In a robotic mower each front caster swivels on an 8 mm stainless stem, held in a plastic tube 29.5 mm long with an 11 mm bore, and one bearing is wanted for either end of that tube, 16,000 a year in all. The stem turns endlessly and slides 10 mm down when the machine is lifted; a 16 mm steel collar then leaves the lower bearing's face, and a 13 mm nut lands on the upper one's. In the worst case 98 N comes up through a wheel that trails the stem by 22 mm, in wet grass and grit, with no greasing.

Slow turning, grit and no grease call for a plain plastic bearing. Acetal slides dry on stainless steel and hardly swells in water. At 16,000 a year it is moulded, and one shape serves both ends of the tube.

The sleeve is 11.1 mm across for the 11 mm bore, so it presses in and stays. Its 8.2 mm bore leaves running clearance on the stem even after the press has closed it a little.

It is 6.5 mm long. Two of them stand 23 mm apart between centres, so the trailing wheel loads each with 98 × 22 / 23 = 94 N. Over 8 × 6.5 mm that is 1.8 MPa, which is low for acetal.

A flange 1.5 mm thick and 15.1 mm across takes the thrust of the collar: 98 N on about 115 mm², or 0.9 MPa. The same flange stops the nut when the stem drops. A 0.3 mm chamfer leads the sleeve into the tube.

CAD program (CadQuery, mm):

```python
"""Bush. A flanged plain bearing, in which a caster's stem turns and drops; the flange stands above z = 0."""

import cadquery as cq

STEM_D = 8
BUSH_D, BUSH_L, BUSH_FLANGE = 11, 7, 1.5

r, bore, length = BUSH_D / 2 + 0.05, STEM_D / 2 + 0.1, BUSH_L - 0.5
sleeve = (
    cq.Workplane("XZ")
    .polyline([
        (bore + 0.4, BUSH_FLANGE),
        (r + 2, BUSH_FLANGE),
        (r + 2, 0),
        (r, 0),
        (r, 0.5 - length),
        (r - 0.3, -length),
        (bore, -length),
        (bore, BUSH_FLANGE - 0.4),
    ])
    .close()
    .revolve(360, (0, 0, 0), (0, 1, 0))
)

result = sleeve
```
